The tank closes a brake thruster's pump, holds its oil and carries the rod's guide. Z rises from its joint face; X and Y start at the rod's axis.

- Joint: X ±97.5, Y −97 to 157. M10 × 40 screws from above at X ±85, Y −84.5 and 144.5. Dowels of 6 mm at (72, 131) and (−72, −71), whose pitch may stray by 0.5 mm.
- Inside: pump flange 164 mm across, with screw heads to Z 59; cylinder 130 mm across to Z 142.
- Rod guide: 60 mm shoulder at Z 192, 42 mm pilot 10 long, thread M36 × 1.5 from 14 to 28 below the shoulder. It pulls up with 1,030 N.
- Oil must cover the cylinder, with about 1.2 litres of air kept above. A fitter sets the level without a gauge, through M18 × 1.5 and M10 × 1 plug holes.
- 0.65 bar inside; heat leaves through the walls.
- Outdoors; 1,500 a year.

A deep, tight box with bosses inside its roof suits A356 in a gravity die. The outside has 1.5° of draft and the core 2.3°, so the wall between grooves grows from 7 mm at the joint to about 9.6 mm near the roof, toward the risers.

The corners are notched above an 18 mm collar, spot-faced to 17 mm under the screws, which gives the screws and their key free access. Ninety-four shallow grooves add cooling surface on the four sides. A deep channel runs up the front. It has the other walls' draft, 1.5° outside and 2.3° on the core, and so widens from 20 mm at its foot to about 27 mm at the roof. Over a length of about 130 mm, 0.6° would be too little for a gravity die, and the casting would drag or stick.

The level sets itself by two tubes, cast under the plug holes and ending at Z 147, 5 mm above the cylinder. Oil that stands in them is enough, and the air outside them cannot escape. In a hot unit, though, that air presses on the oil with up to 0.65 bar, and a plug hole opened then spouts hot oil at the fitter. The tank's shape does not prevent this, so a vinyl label, 48 mm square, is stuck on the roof beside the filler plug. It warns of hot oil under pressure, and says that either plug is opened only once the unit has cooled to the air around it, and then slowly, because a day warmer than that of the filling leaves some pressure.

A boss 29 mm deep, roof included, holds the guide's pilot and thread. One dowel hole is round. The other is a slot that points at it and takes up the 0.5 mm. The joint, screw seats and roof seats are milled.

The model, in CadQuery:

```python
"""Tank."""

import math
import cadquery as cq

DRAFT = 1.5
STOCK = 1.5  # machining allowance
WALL = 8
HALF_WIDTH, FRONT, BACK, CORNER_R = 97.5, 157, 97, 12.5  # the joint outline, from the axis
MIDDLE = (FRONT - BACK) / 2
BOLT_X = HALF_WIDTH - CORNER_R
BOLTS = [(side * BOLT_X, y) for side, y in ((1, FRONT - CORNER_R), (-1, FRONT - CORNER_R), (-1, CORNER_R - BACK), (1, CORNER_R - BACK))]
BOLT_HOLE = 11
SPOT_D = 25
SPOT_DEPTH = 1
DOWELS = [(72, 131), (-72, -71)]
DOWEL_D = 6
DOWEL_DEPTH = 10
DOWEL_FLOAT = 1  # the tank's second hole is a slot that points at the first, so their pitch may stray
DOWEL_LINE = math.degrees(math.atan2(DOWELS[0][1] - DOWELS[1][1], DOWELS[0][0] - DOWELS[1][0]))
GROOVE_PITCH, GROOVE_W, GROOVE_FLOOR, GROOVE_DEPTH = 5.9, 3.2, 1.2, 2.4
LEAD_IN = 0.5
TANK_L = 193
COLLAR_T = 17
NOTCH_W, NOTCH_DEPTH, EDGE_R = 27, 28, 4
TANK_WALL, CORE_DRAFT = 7, 2.3  # the wall grows from the joint toward the risers on the roof
CHANNEL_W, CHANNEL_DEPTH, CHANNEL_START, CHANNEL_EDGE_R = 20, 32, 65, 2.5
GROOVE_START, FIELD_GROOVES, FIELD_X, SIDE_GROOVES = 7, 7, 6.5 * GROOVE_PITCH, 30
BACK_GROOVES = 20
FILLER_AT, FILLER_D, FILLER_BOSS_D, FILLER_BOSS_H = (47, 98), 18, 26, 4  # M18 x 1.5
PAD_AT, PAD_W, PAD_L, PAD_H, BLEED_D, BLEED_PITCH = (-34, 88), 21, 48, 10, 10, 1  # M10 x 1
PLUG_TAP = 15
OIL_LEVEL, LEVEL_TUBE_WALL = 147, 4  # a tube hangs from each plug hole down to the level, and traps the air above it; a label has the plugs opened cold
ROOF_BOSS_D, ROOF_BOSS_L, NECK_SEAT_D, NECK_SEAT_DEPTH = 58, 29, 61, 1
SLIP = 0.02
FINE_PITCH = 1.5
NECK_PILOT_D = 42
NECK_PILOT_L = 10
NECK_THREAD_D = 36


def lean(height, angle=DRAFT):
    return height * math.tan(math.radians(angle))


def spaced(count, pitch, middle=0):
    return [middle + (k - (count - 1) / 2) * pitch for k in range(count)]


def turned(at, *points):
    """A polygon of (radius, z), revolved about the upright axis through at."""
    return cq.Workplane("XZ", origin=(*at, 0)).polyline(points).close().revolve(360, (0, 0, 0), (0, 1, 0))


def rounded(width, length, radius):
    return cq.Sketch().rect(width, length).vertices().fillet(radius)


def tank_block(inset, roof, draft):
    """The tank's cross-shaped body with its channel, taken in by inset at the sides and by roof at the end."""
    length, top = TANK_L + STOCK - roof, TANK_L - roof
    width, depth = 2 * (HALF_WIDTH - inset), FRONT + BACK - 2 * inset

    def upright(edge):
        return abs(edge.tangentAt(0.5).z) > 0.9

    def reach(edge):
        return abs(edge.Center().x) + abs(edge.Center().y - MIDDLE)

    def at_channel_mouth(edge):
        x, y, z = edge.Center().toTuple()
        near = abs(x) < CHANNEL_W / 2 + inset + 8 and y > 0 and z > CHANNEL_START - inset - 1
        return near and (y > FRONT - inset - 10 or z > top - EDGE_R)

    base = cq.Workplane("XY", origin=(0, MIDDLE, -STOCK))
    block = base.rect(width, depth - 2 * NOTCH_DEPTH).extrude(length, taper=draft)
    block = block.union(base.rect(width - 2 * NOTCH_W, depth).extrude(length, taper=draft))
    block = block.edges().filter(upright).sort(reach)[:4].fillet(EDGE_R + inset)  # the notches
    block = block.edges().filter(upright).sort(reach)[-8:].fillet(EDGE_R)  # the outer corners
    block = block.faces(">Z").edges().fillet(EDGE_R - 0.5)
    channel = (
        cq.Workplane("XY", origin=(0, FRONT - inset, CHANNEL_START - inset))
        .placeSketch(rounded(CHANNEL_W + 2 * inset, 2 * CHANNEL_DEPTH, 1.5 + inset))
        .extrude(TANK_L - CHANNEL_START + inset + 1, taper=-draft)
    )
    return block.cut(channel).edges().filter(at_channel_mouth).fillet(CHANNEL_EDGE_R)


def long_groove(face):
    """One cooling groove in a drafted face that lies at y = face on the joint."""
    out = (GROOVE_W - GROOVE_FLOOR) / 2 / GROOVE_DEPTH  # the flanks run on 1 mm beyond the face
    y = face - lean(GROOVE_START + STOCK)
    section = [
        (-GROOVE_FLOOR / 2, y - GROOVE_DEPTH),
        (GROOVE_FLOOR / 2, y - GROOVE_DEPTH),
        (GROOVE_W / 2 + out, y + 1),
        (-GROOVE_W / 2 - out, y + 1),
    ]
    wire = cq.Wire.makePolygon([cq.Vector(*p, GROOVE_START) for p in section], close=True)
    return cq.Solid.extrudeLinear(wire, [], cq.Vector(0, -lean(TANK_L), TANK_L))


def level_tube(at, thread_d):
    """Cast solid under the roof, and opened by the plug's tap drill."""
    end_r, roof = thread_d / 2 + LEVEL_TUBE_WALL, TANK_L - WALL
    root_r = end_r + lean(roof - OIL_LEVEL, CORE_DRAFT)
    return turned(at, (0, OIL_LEVEL), (end_r, OIL_LEVEL), (root_r, roof - 2), (root_r + 2, roof), (0, roof))


def tank_casting():
    boss_z, boss_r, roof = TANK_L - ROOF_BOSS_L, ROOF_BOSS_D / 2, TANK_L - WALL
    collar = (
        cq.Workplane("XY", origin=(0, MIDDLE, -STOCK))
        .placeSketch(rounded(2 * HALF_WIDTH, FRONT + BACK, CORNER_R))
        .extrude(COLLAR_T + SPOT_DEPTH + STOCK, taper=DRAFT)
    )
    casting = tank_block(0, 0, DRAFT).union(collar)

    front = [(x, 0, 0) for side in (-1, 1) for x in spaced(FIELD_GROOVES, GROOVE_PITCH, side * FIELD_X)]
    sides = [(0, y, turn) for turn in (90, -90) for y in spaced(SIDE_GROOVES, GROOVE_PITCH, MIDDLE)]
    back = [(x, 0, 180) for x in spaced(BACK_GROOVES, GROOVE_PITCH)]
    for face, places in ((FRONT, front), (HALF_WIDTH, sides), (BACK, back)):
        groove = long_groove(face)
        grooves = [groove.moved(cq.Location(cq.Vector(x, y, 0), cq.Vector(0, 0, 1), turn)) for x, y, turn in places]
        casting = casting.cut(cq.Compound.makeCompound(grooves))

    casting = casting.cut(tank_block(TANK_WALL, WALL, CORE_DRAFT))
    pad = (
        cq.Workplane("XY", origin=(*PAD_AT, TANK_L))
        .placeSketch(rounded(PAD_W, PAD_L, 2))
        .extrude(PAD_H + STOCK, taper=2)
    )
    filler_boss = cq.Solid.makeCone(
        FILLER_BOSS_D / 2 + 0.3, FILLER_BOSS_D / 2, FILLER_BOSS_H + STOCK, cq.Vector(*FILLER_AT, TANK_L)
    )
    roof_boss = turned((0, 0), (0, boss_z), (boss_r - 4, boss_z), (boss_r, roof - 3), (boss_r + 3, roof), (0, roof))
    return (
        casting.union(pad)
        .union(filler_boss)
        .union(level_tube(FILLER_AT, FILLER_D))
        .union(level_tube(PAD_AT, BLEED_D))
        .union(roof_boss)
    )


# the joint face
below = cq.Workplane("XY", origin=(0, 0, -2 * STOCK)).box(3 * FRONT, 3 * FRONT, 2 * STOCK, centered=(True, True, False))
tank = tank_casting().cut(below)

tank = (
    tank.copyWorkplane(cq.Workplane("XY", origin=(0, 0, COLLAR_T + SPOT_DEPTH)))
    .pushPoints(BOLTS)
    .cboreHole(BOLT_HOLE, SPOT_D, SPOT_DEPTH, COLLAR_T + 1)
)

# the dowel hole ends in the drill's point
dowel_r, dowel_end = (DOWEL_D + SLIP) / 2, DOWEL_DEPTH + 1
tank = tank.cut(
    turned(
        DOWELS[0],
        (0, 0),
        (dowel_r + LEAD_IN, 0),
        (dowel_r, LEAD_IN),
        (dowel_r, dowel_end),
        (0, dowel_end + 0.3 * 2 * dowel_r),
    )
)
for width, depth, taper in ((DOWEL_D + SLIP, DOWEL_DEPTH + 1, 0), (DOWEL_D + SLIP + 2 * LEAD_IN, 2 * LEAD_IN, 45)):  # the slot and its lead-in
    slot = cq.Workplane("XY", origin=(*DOWELS[1], 0)).slot2D(DOWEL_FLOAT + width, width, DOWEL_LINE)
    tank = tank.cut(slot.extrude(depth, taper=taper))

# seat, pilot bore and thread of the neck
seat = TANK_L - NECK_SEAT_DEPTH
pilot_end, thread_end = seat - NECK_PILOT_L - 1, seat - ROOF_BOSS_L - 1
tank = tank.cut(
    turned(
        (0, 0),
        (0, seat + 2),
        (NECK_SEAT_D / 2, seat + 2),
        (NECK_SEAT_D / 2, seat),
        (NECK_PILOT_D / 2 + 1, seat),
        (NECK_PILOT_D / 2, seat - 1),
        (NECK_PILOT_D / 2, pilot_end),
        (NECK_THREAD_D / 2, pilot_end),
        (NECK_THREAD_D / 2, thread_end),
        (0, thread_end),
    )
)

for at, height, diameter, pitch, width in ((FILLER_AT, FILLER_BOSS_H, FILLER_D, FINE_PITCH, FILLER_BOSS_D), (PAD_AT, PAD_H, BLEED_D, BLEED_PITCH, PAD_L)):
    top = cq.Workplane("XY", origin=(*at, TANK_L + height))
    tank = (
        tank.cut(top.circle(width / 2 + 4).extrude(2 * STOCK))
        .copyWorkplane(top)
        .cboreHole(diameter - pitch, diameter, PLUG_TAP, TANK_L + height - OIL_LEVEL)
    )

result = tank
```
